In the rail girder of a welding positioner, this upright member joins two horizontal flanges, each 10 mm thick. Measured from the girder's underside and its middle, the space between the flanges runs from 10 to 180 mm in height; the flanges run from −2,000 mm to +2,075 mm, and posts support them at −1,790 and +1,890 mm. Two loads of 8.1 kN, at least 1,315 mm apart, roll along the top, and a roller can push the upper flange up with 4.2 kN, 93 mm to one side. Two switch flags mount 60 mm up, centred at −1,727.5 and +1,877.5 mm, each on two M5 screws 30 mm apart that reach 6 mm in. It works indoors in grinding dust, and we need 20 a year.

The member mainly carries shear, so a flat plate between the flanges is enough. I make it 4,075 × 170 mm, laser-cut from 6 mm S355 and welded to both flanges.

With one load at a post and the other 1,315 mm away, the shear is 8.1 + 8.1 × (1 − 1,315 / 3,680) = 13.3 kN. Over 170 × 6 mm that is 13 MPa.

Six millimetres also gives the M5 flag screws their full 6 mm of thread, so no nuts are needed behind. The four holes are drilled in a jig.

The off-centre roller is the harder case, because it bends the plate sideways. How far the flanges spread that bending along the girder has to be measured. Paint after welding protects the plate.

The model, in CadQuery:

```python
"""Girder web, drawn lying flat: x runs along the girder from its middle, y is the height above its underside, and z is the thickness."""

import cadquery as cq

RAIL_LENGTH = 4000
MIDDLE = 75  # the travel is centred right of the girder's middle, so that the wheels stay on the track at both buffers
GIRDER_END = RAIL_LENGTH / 2 + MIDDLE  # the web and the flanges' rear halves run on to the right buffer
GIRDER_Z = 730
GIRDER_HEIGHT = 190
FLANGE, WEB = 10, 6
BUFFER_LENGTH = 30
HANGER_HALF = 135
STRIKER = (50, 10)
SWITCH_X = (-12.5, 12.5)
FLAG_WIDTH = 60
FLAG_SCREWS = (-15, 15)
FLAG_SCREW_Z = 790
OVERTRAVEL = 50
TRAVEL_END = RAIL_LENGTH / 2 - BUFFER_LENGTH - HANGER_HALF - STRIKER[1] - OVERTRAVEL  # each way from the middle
FLAG_X = [MIDDLE + side * (TRAVEL_END + 10 + FLAG_WIDTH / 2) + x for side, x in zip((-1, 1), reversed(SWITCH_X))]

web = cq.Workplane("XY", origin=(-RAIL_LENGTH / 2, FLANGE, 0)).box(
    GIRDER_END + RAIL_LENGTH / 2, GIRDER_HEIGHT - 2 * FLANGE, WEB, centered=False
)
holes = (
    cq.Workplane("XY")
    .pushPoints([(x + dx, FLAG_SCREW_Z - GIRDER_Z) for x in FLAG_X for dx in FLAG_SCREWS])
    .circle(5 / 2)
    .extrude(WEB)
)

result = web.cut(holes)
```
